Two of these, end to end, let a trailer's jockey wheel turn on a greased 20 mm steel axle, itself free to turn in the fork. Distances are from the wheel's middle, where the two meet. Each is pushed into a sheet-steel sleeve that flares open towards the middle; from 15 mm, where its bore is 28.7 mm, it narrows by 0.6 degrees a side, up to a 2.25 mm inside radius and an end wall with a 25 mm hole; that wall reaches from 25.5 to 27 mm, and the fork's face is at 30 mm. Each bush carries 750 N at rest and 450 N at walking pace, in wet and grit, and must also keep the wheel off the fork. 120,000 a year.

Slow turning under a small load suits a moulded plain bearing, and nylon PA6 runs well on greased steel.

The outside follows the sleeve's taper, 0.08 mm larger in diameter, so the bush presses in tight. A shoulder stops behind the end wall, so once the two bushes meet in the middle neither can come out. The nose passes through the 25 mm hole and ends at 29 mm: it stands 2 mm proud of the steel and leaves 1 mm to the fork, so nylon rubs there and not the rim.

The bore is straight only over the outer 8 mm, where 750 / (20 × 8) gives 4.7 MPa. From there it widens to 21.5 mm at the middle, which lets a single core pin draw out. The straight part is 20.6 mm, because nylon swells in the wet and must not close on the axle.

CAD program (FreeCAD, mm):

```python
"""Hub bush. One is pressed into each rim half, and they meet in the middle. The outer end has the straight bore, and runs against the fork."""

from math import radians, tan
import FreeCAD as App
import Part
from FreeCAD import Vector

RIM_T = 1.5
HUB_D = 32
HUB_W = 54
HUB_EDGE = 3
HUB_HOLE = 25
BUSH_L, BUSH_BORE, BUSH_LAND, BUSH_RELIEF, BUSH_FLOAT, BUSH_GRIP = 29, 20.6, 8, 21.5, 0.2, 0.08
DRAFT = 0.6

slope, seat_r, seat_h = tan(radians(DRAFT)), (HUB_D + BUSH_GRIP) / 2 - RIM_T, HUB_W / 2 - RIM_T - BUSH_FLOAT

seat = Part.makeCone(seat_r, seat_r - seat_h * slope, seat_h)
top_edges = [e for e in seat.Edges if e.BoundBox.ZMin > seat_h - 0.1]
seat = seat.makeFillet(HUB_EDGE - RIM_T / 2, top_edges)

spigot = Part.makeCylinder((HUB_HOLE + BUSH_GRIP) / 2, BUSH_L)

relief = Part.makeCone(BUSH_RELIEF / 2, BUSH_BORE / 2, BUSH_L - BUSH_LAND)
land = Part.makeCylinder(BUSH_BORE / 2, BUSH_LAND, Vector(0, 0, BUSH_L - BUSH_LAND))
bore = relief.fuse(land)

bush = seat.fuse(spigot).cut(bore).removeSplitter()

result = bush
Part.show(result)
```
